Behind the strut that holds a wind tunnel model, cables come down from the belly. Design the left half of the fairing over them; one is needed.

Datum: y aft, z up from the balance axis, x from the centre plane, where the right half meets it. The strut's rear edge passes y/z 751/−90, 780/−153, 835/−216, 900/−273, 973/−308, 1,061/−317; its half thickness grows from 30 to 66. A 20 mm web behind it has 9 mm holes at 836/−169 and 836/−208. M8 screws come through the right half there, and at 953/−153 and 953/−193, reaching x 20.

A rubber block, 56 × 16 mm and 22 mm to each side, must be gripped at 901/−136. Below it run two flat bundles, 29 × 20 and 18 × 10 mm, broad side across, turning aft along the sting one above the other.

The model's belly opening ends at y 994, 30 mm to each side there, and must never be touched. Wind: 40 m/s, about 40 N.

The belly opening sets the width. I make this half 24 mm thick, which leaves 6 mm to the opening's side at its rear end, and end it at y 985, 9 mm ahead of the opening's edge. Below the model it flares to 35 mm, where the sting is wider.

With 40 N of wind, a 5 mm wall is ample. It is milled from 6061-T6: the duct is one open pocket from the centre plane, 19 mm deep, so the cables can be laid in before the right half closes it.

Round bosses stay standing in the pocket for the four M8 threads, which run right through. The two in front are cut back by 10 mm, so that they sit on the strut's web.

A seat 21 mm deep takes the rubber block. It is 1 mm shallower than the block's half, so closing the cover squeezes the cables.

Along the strut the edge keeps 1.5 mm of clearance and ends in a land instead of a feather edge.

The part in CadQuery (millimetres):

```python
"""Left strut cover."""

import math
import cadquery as cq

STRUT_TOP = -26
CRANK = [(580, STRUT_TOP, 744, STRUT_TOP, 32), (574, -92, 751, -90, 30), (594, -165, 780, -153, 30), (640, -248, 835, -216, 33), (697, -336, 900, -273, 42),
         (790, -409, 973, -308, 54), (934, -445, 1061, -317, 66), (1115, -456, 1173, -310, 76), (1316, -464, 1316, -300, 82)]
WEB_THICK = 20
STRUT_COVER = [(732, -110), (985, -110), (985, -246), (1160, -304), (1160, -316)]  # y, z
STRUT_COVER_EDGE = [(1080, -323), (1000, -323), (930, -310), (892, -290), (858, -260), (826, -230), (785, -190), (753, -150)]  # along the crank it ends in a land, not in a feather edge
STRUT_COVER_HALF = 24
STRUT_COVER_FOOT = 35
STRUT_COVER_WALL = 5
STRUT_COVER_SCREWS = [(836, -169), (836, -208), (953, -153), (953, -193)]
GROMMET = (56, 16)
GROMMET_AT = (901, -136)
GROMMET_SEAT = 21


def drill(body, places, diameter, depth):
    """Holes from each place along x. A tapped hole is drawn at the thread's major diameter."""
    return body.cut(cq.Workplane("YZ").pushPoints(places).circle(diameter / 2).extrude(depth))


def crank_section(y0, z0, y1, z1, half, grow):
    """An oval across the crank, grown all round by so much."""
    centre, chord = cq.Vector(0, (y0 + y1) / 2, (z0 + z1) / 2), cq.Vector(0, y1 - y0, z1 - z0) * 0.5
    high = chord.normalized() * (chord.Length + grow)
    half += grow
    points = [centre + cq.Vector(half * math.sin(k * math.pi / 12), 0, 0) + high * math.cos(k * math.pi / 12) for k in range(13)]
    tangents = [cq.Vector(way * half * math.pi / 12, 0, 0) for way in (1, -1)]
    oval = cq.Edge.makeSpline(points, tangents=tangents, parameters=list(range(13)), scale=False)
    return cq.Wire.assembleEdges([oval, cq.Edge.makeLine(oval.endPoint(), oval.startPoint())])


def half_crank(grow=0):
    knots = list(range(len(CRANK)))
    front, rear = (cq.Edge.makeSpline([cq.Vector(row[4], *row[k:k + 2]) for row in CRANK], parameters=knots) for k in (0, 2))
    spots = [[edge.positionAt(k / 3, mode="parameter") for edge in (front, rear)] for k in range(3 * knots[-1] + 1)]
    return cq.Solid.makeLoft([crank_section(a.y, a.z, b.y, b.z, a.x, grow) for a, b in spots])


def round_centre(edge, at, radius):
    """Centre of the round that touches the edge from within, at this fraction of its length."""
    tangent = edge.tangentAt(at)
    return edge.positionAt(at) + cq.Vector(tangent.y, -tangent.x, 0) * radius


def touch(edge, radius, outer, inner, too_far):
    """Where along the edge a corner's round begins, between a place too near the corner and one clear of it."""
    for _ in range(40):
        middle = (outer + inner) / 2
        if too_far(round_centre(edge, middle, radius)):
            outer = middle
        else:
            inner = middle
    return inner


def strut_cover_outline():
    """The cover from the side, with its corners rounded."""
    top, knee, heel, toe = STRUT_COVER[0], STRUT_COVER[2], STRUT_COVER[3], STRUT_COVER[4]
    radius = 3
    edge = cq.Edge.makeSpline([cq.Vector(*point) for point in (toe, *STRUT_COVER_EDGE, top)])
    start = touch(edge, radius, 0, 0.1, lambda centre: centre.x > toe[0] - radius)
    end = touch(edge, radius, 1, 0.9, lambda centre: centre.y > top[1] - radius)
    toe_round = cq.Vector(toe[0], round_centre(edge, start, radius).y, 0)
    top_round = cq.Vector(round_centre(edge, end, radius).x, top[1], 0)
    land = edge.trim(edge.paramAt(start), edge.paramAt(end))
    return (
        cq.Sketch()
        .segment((top_round.x, top_round.y), STRUT_COVER[1])
        .segment(STRUT_COVER[1], knee)
        .segment(knee, heel)
        .segment(heel, (toe_round.x, toe_round.y))
        .edge(cq.Edge.makeTangentArc(toe_round, cq.Vector(0, -1, 0), land.startPoint()))
        .edge(land)
        .edge(cq.Edge.makeTangentArc(top_round, cq.Vector(-1, 0, 0), land.endPoint()))
        .assemble()
        .vertices(cq.selectors.NearestToPointSelector((*knee, 0)))
        .fillet(24)
        .reset()
        .vertices(cq.selectors.NearestToPointSelector((*STRUT_COVER[1], 0)))
        .fillet(radius)
        .reset()
        .vertices(cq.selectors.NearestToPointSelector((*heel, 0)))
        .fillet(radius)
        .reset()
    )


def strut_cover_half():
    """The left half of the fairing behind the strut, in which the leads come down."""
    half, inside = STRUT_COVER_HALF, STRUT_COVER_HALF - STRUT_COVER_WALL
    knee, heel = STRUT_COVER[2], STRUT_COVER[3]
    cover = cq.Workplane("YZ").placeSketch(strut_cover_outline()).extrude(STRUT_COVER_FOOT + 1)

    bends = [(half, knee[1]), (STRUT_COVER_FOOT, heel[1] - 6)]
    flare = (
        cq.Sketch()
        .polygon([(half, -100), *bends, (STRUT_COVER_FOOT, -360), (50, -360), (50, -100), (half, -100)])
        .vertices(cq.selectors.BoxSelector((half - 1, bends[1][1] - 1, -1), (STRUT_COVER_FOOT + 1, bends[0][1] + 1, 1)))
        .fillet(60)
        .reset()
    )
    cover = cover.cut(cq.Workplane("XZ").placeSketch(flare).extrude(-1300))

    flank = [face for face in cover.faces().vals() if face.normalAt().x > 0.5]
    flank_edges = [edge for face in flank for edge in face.Edges()]
    rim = [edge for edge in flank_edges if sum(edge.isSame(other) for other in flank_edges) == 1]
    cover = cover.newObject(rim).fillet(1)

    rear = knee[0] - STRUT_COVER_WALL
    duct = (
        cq.Sketch()
        .polygon([(680, -100), (rear, -100), (rear, knee[1] - 4), (1070, -280), (1070, -262), (1200, -262), (1200, -360), (680, -360), (680, -100)])
        .vertices(cq.selectors.NearestToPointSelector((rear, knee[1] - 4, 0)))
        .fillet(28)
        .reset()
        .push(STRUT_COVER_SCREWS)
        .circle(10, mode="s")
        .reset()
    )
    cover = cover.cut(cq.Workplane("YZ").placeSketch(duct).extrude(inside))

    grommet = (
        cq.Workplane("YZ")
        .center(*GROMMET_AT)
        .rect(GROMMET[0] + 0.2, GROMMET[1] + 0.2)
        .extrude(GROMMET_SEAT)
        .edges("|X")
        .fillet(3.5)
    )
    cover = cover.cut(grommet)
    cover = drill(cover, STRUT_COVER_SCREWS[:2], 24, WEB_THICK / 2)
    cover = cover.cut(cq.Workplane(obj=half_crank(1.5)))
    return cq.Workplane(obj=max(cover.solids().vals(), key=lambda solid: solid.Volume()))


result = drill(strut_cover_half(), STRUT_COVER_SCREWS, 8, STRUT_COVER_HALF)
```
